Between a syringe's plunger rod and its thumb ring sits a small connector. Datum: the rod's rear shoulder, 3.9 mm across.

From the shoulder an M3 x 0.35 stud stands 3.5 mm rearward, its first 1 mm relieved. The joint is locked at 0.4 Nm against the shoulder. At the end of an empty stroke the connector's front face is the stop: it lands on a flat cap with a 4.4 mm opening, 0.3 mm forward of the datum.

The ring is a 304 band, 7 mm wide and 1 mm thick. Its flat foot has a 4.2 mm hole, and its outer face lies 4.2 mm behind the datum. Ring and connector stay together for good. The thumb rests on the foot, so it should feel no thread or step.

Loads are 60 N pushing and 40 N pulling. Washed in alkali, steamed at 134 °C, 10,000 a year.

I turn it from 304, like the ring, and join the two with silver braze. A 4.1 mm peg, 1 mm long, fills the ring's hole flush with a 0.05 mm gap all round for the braze. The body is 5.8 mm across and flares to 7 mm, the band's full width, under the foot. That lap is about 23 mm², so a 40 N pull gives 1.7 MPa.

The M3 thread is blind. Its tapping hole stops 0.65 mm short of the peg's end, so neither braze nor thumb meets the thread. It runs past the stud's end, which lets the hub lock on the rod's shoulder.

That shoulder seats in a recess 4.5 mm across and 0.3 mm deep, which covers the rod's edge. The rim round it is the stop, and is wide enough to land outside the cap's 4.4 mm opening.

CAD program (FreeCAD, mm):

```python
"""Ring hub. z = 0 is its front face, 0.3 mm forward of the rod's rear shoulder; z runs rearward, to the thumb ring."""

import FreeCAD as App
import Part
from FreeCAD import Vector

EDGE = 0.2  # edge break
STUD_D, STUD_PITCH, STUD_L = 3, 0.35, 3.5  # M3 x 0.35 into the blind hub, which locks on the rod's shoulder at 0.4 Nm
HUB_D, HUB_L, FOOT_D, FOOT_L, MOUTH_D, MOUTH_L = 5.8, 4.5, 7, 0.3, 4.5, 0.3
RING_T = 1
RING_HOLE_D = 4.2  # for the hub's peg, opposite the band's welded seam
PEG_D = RING_HOLE_D - 0.1  # leaves a gap for the silver braze
HUB_THREAD_TO = MOUTH_L + STUD_L + 1.5 * STUD_PITCH
HUB_FLOOR = HUB_THREAD_TO + 1.5 * STUD_PITCH


def turned(*corners):
    """A body of revolution about z through corners (diameter, z)."""
    points = [Vector(d / 2, 0, z) for d, z in corners]
    profile = Part.Face(Part.makePolygon(points + points[:1]))
    return profile.revolve(Vector(0, 0, 0), Vector(0, 0, 1), 360)


flare = (FOOT_D - HUB_D) / 2
hub = turned((0, 0), (HUB_D - 2 * EDGE, 0), (HUB_D, EDGE), (HUB_D, HUB_L - FOOT_L - flare), (FOOT_D, HUB_L - FOOT_L),
             (FOOT_D, HUB_L), (PEG_D, HUB_L), (PEG_D, HUB_L + RING_T), (0, HUB_L + RING_T))
hub = hub.cut(Part.makeCylinder(MOUTH_D / 2, MOUTH_L))
hub = hub.cut(Part.makeCylinder(STUD_D / 2, HUB_THREAD_TO))
hub = hub.cut(Part.makeCylinder((STUD_D - STUD_PITCH) / 2, HUB_FLOOR))

result = hub
Part.show(result)
```
